A forefinger presses this key on the corner of a hand controller. With z 0 on the outside of the case wall and pointing outward, and the origin in the middle of the opening, the wall is 1.8 mm thick and the opening 18.6 × 9.4 mm. The opening is split along its length between two case halves, which close over the key. The split runs 1.75 mm below the middle; z 0 is taken there, and from it the wall leans inward by 1.5° both upward and downward. Behind it a switch's 2.2 mm stem ends at z −5.2 and clicks after 0.25 mm of travel. A fixed rib, 1.4 mm wide, reaches to z −3.45 behind the key's lower edge, to take a hard push. The key must not fall out, rattle the switch or hold it down. Left and right take the same piece, 600,000 a year in all.

Since the case closes over the key, a flange behind the wall can hold it without any clip. I mould the key in ABS, 18 × 9 mm, which leaves 0.3 mm at the ends and 0.2 mm above and below.

The flange is 9 mm wide and 11.6 mm high, so it overlaps the opening by 1.1 mm at top and bottom. Its front lies 0.25 mm behind the wall at the split. The wall's lean leaves 0.14 mm of that at the flange's lower edge and 0.05 mm at its upper one, so as drawn the wall does not press the key onto its switch. Moulding may use up the 0.05 mm, but the wall would have to come 0.3 mm further in before it made the switch click. Its back is at z −3.1, and the rib at z −3.45 stops its lower edge after 0.35 mm, just past the click. That rib alone does not take a hard push in the middle: it runs straight down the stem, 3.3 mm or more above the rib's hold, so the switch bears all of it. I therefore ask the designer of the lower case half for two more ribs to z −3.45, 1.4 mm wide and 5 mm deep, one behind each end wall of the key, 8.3 mm from the middle. They rise from the floor, joined to the case wall as far as the opening, and end 0.5 mm above the middle, so a push in the middle lies between them. Of 50 N each takes 25 N, 4.7 mm above the opening's lower edge: 118 N mm, or 20 MPa in the rib, which ABS bears. Until the case has these ribs, the switch bears such a push alone.

The two ribs must not be taller. A press near the key's upper edge tips it over their tops until the flange's lower edge meets the wall. The stem then moves 0.31 mm, which is past the click; with ribs 1 mm taller it would move only 0.25 mm, and the click could fail. Toward the key's ends the ribs make the click heavier: 6 mm from the middle it takes three times the force. The model below holds only the key, whose end walls reach back to z −3.1 to meet the ribs.

The key stands 2.6 mm out of the case, with a crowned face that a finger finds without looking. It is hollow, with 1.2 mm sides, and a 2.2 mm stem in the middle reaches back to the switch at z −5.2. The shape is symmetrical, so it fits both corners.

CAD program (build123d, mm):

```python
"""Shoulder key. Its z points out of the case, from the outside of the wall."""

import math
from build123d import *

DRAFT = 1
WALL = 1.05
SWITCH_STEM_D = 2.2
CASE_WALL = 1.8
SHOULDER_KEY = (18, 9, 2.6)
SHOULDER_KEY_SEAT, SHOULDER_KEY_REACH = -CASE_WALL - 0.25, 5.2


def lean(height, draft=DRAFT):
    return abs(height) * math.tan(math.radians(draft))


def rect(x0, x1, y0, y1, r=0):
    (x0, x1), (y0, y1) = sorted((x0, x1)), sorted((y0, y1))
    return [(x0, y0, r), (x1, y0, r), (x1, y1, r), (x0, y1, r)]


def contour(corners, z=0, inset=0):
    """A face at height z through corners (x, y) or (x, y, radius), drawn in by inset."""
    if sum(a[0] * b[1] - a[1] * b[0] for a, b in zip(corners, [*corners[1:], corners[0]])) < 0:
        corners = corners[::-1]
    points, ends = [Vector(c[0], c[1], z) for c in corners], []
    for k, corner in enumerate(corners):
        u, v = (points[k] - points[k - 1]).normalized(), (points[(k + 1) % len(points)] - points[k]).normalized()
        turn = math.atan2(u.cross(v).Z, u.dot(v))
        inward = Vector(0, 0, 1).cross(u + v).normalized()
        tip = points[k] + inward * (inset / math.cos(turn / 2))
        r = max(corner[2] - math.copysign(1, turn) * inset, 0.15) if corner[2:] and corner[2] else 0
        back, bulge = r * abs(math.tan(turn / 2)), math.copysign(r / math.cos(turn / 2) - r, turn)
        ends.append((tip - u * back, tip + inward * bulge, tip + v * back) if r else (tip,))
    edges = []
    for here, ahead in zip(ends, [*ends[1:], ends[0]]):
        if len(here) == 3:
            edges.append(Edge.make_three_point_arc(*here))
        edges.append(Edge.make_line(here[-1], ahead[0]))
    return Face(Wire(edges))


def prism(corners, z0, z1, inset=0, draft=DRAFT):
    """The outline from z0 to z1, narrowing on the way by the draft."""
    return Solid.make_loft([contour(corners, z0, inset).outer_wire(), contour(corners, z1, inset + lean(z1 - z0, draft)).outer_wire()],
                           ruled=True)


def pad(corners, z0, z1, inset=0, draft=DRAFT, mode=Mode.ADD):
    add(prism(corners, z0, z1, inset, draft), mode=mode)


def pocket(corners, z0, z1, inset=0, draft=DRAFT):
    pad(corners, z0, z1, inset, draft, Mode.SUBTRACT)


def turned(profile, spots=((0, 0),), mode=Mode.ADD):
    """A profile (r, z) or (r, z, corner radius), revolved about z at each spot."""
    solid = Solid.revolve(Plane.XZ * contour(profile), 360, Axis.Z)
    add([solid.translate((x, y, 0)) for x, y in spots], mode=mode)


def posts(spots, d, z0, z1, draft=0.6, mode=Mode.ADD):
    """Bosses of diameter d at their free end z1, standing on z0."""
    turned([(0, z0), (d / 2 + lean(z1 - z0, draft), z0), (d / 2, z1), (0, z1)], spots, mode)


def centred(size):
    return -size[0] / 2, size[0] / 2, -size[1] / 2, size[1] / 2


width, height, proud = SHOULDER_KEY
outline, seat = rect(*centred(SHOULDER_KEY), 1.5), SHOULDER_KEY_SEAT
with BuildPart() as cap:
    pad(outline, seat, proud)
    with BuildSketch(Plane.XZ):
        with BuildLine():
            crown = ThreePointArc((-width / 2 - 0.1, proud - 0.7), (0, proud - 0.05), (width / 2 + 0.1, proud - 0.7))
            Polyline(crown @ 0, (-width / 2 - 0.1, proud + 1), (width / 2 + 0.1, proud + 1), crown @ 1)
        make_face()
    extrude(amount=height, both=True, mode=Mode.SUBTRACT)
    pad(rect(-width / 4, width / 4, -height / 2 - 1.3, height / 2 + 1.3, 0.5), seat - WALL, seat, draft=0)
    pad(outline, seat - WALL, seat, draft=0)
    pocket(outline, seat - WALL, proud - 1.8, inset=1.2)
    posts([(0, 0)], SWITCH_STEM_D, proud - 1.8, -SHOULDER_KEY_REACH)

result = cap.part
```
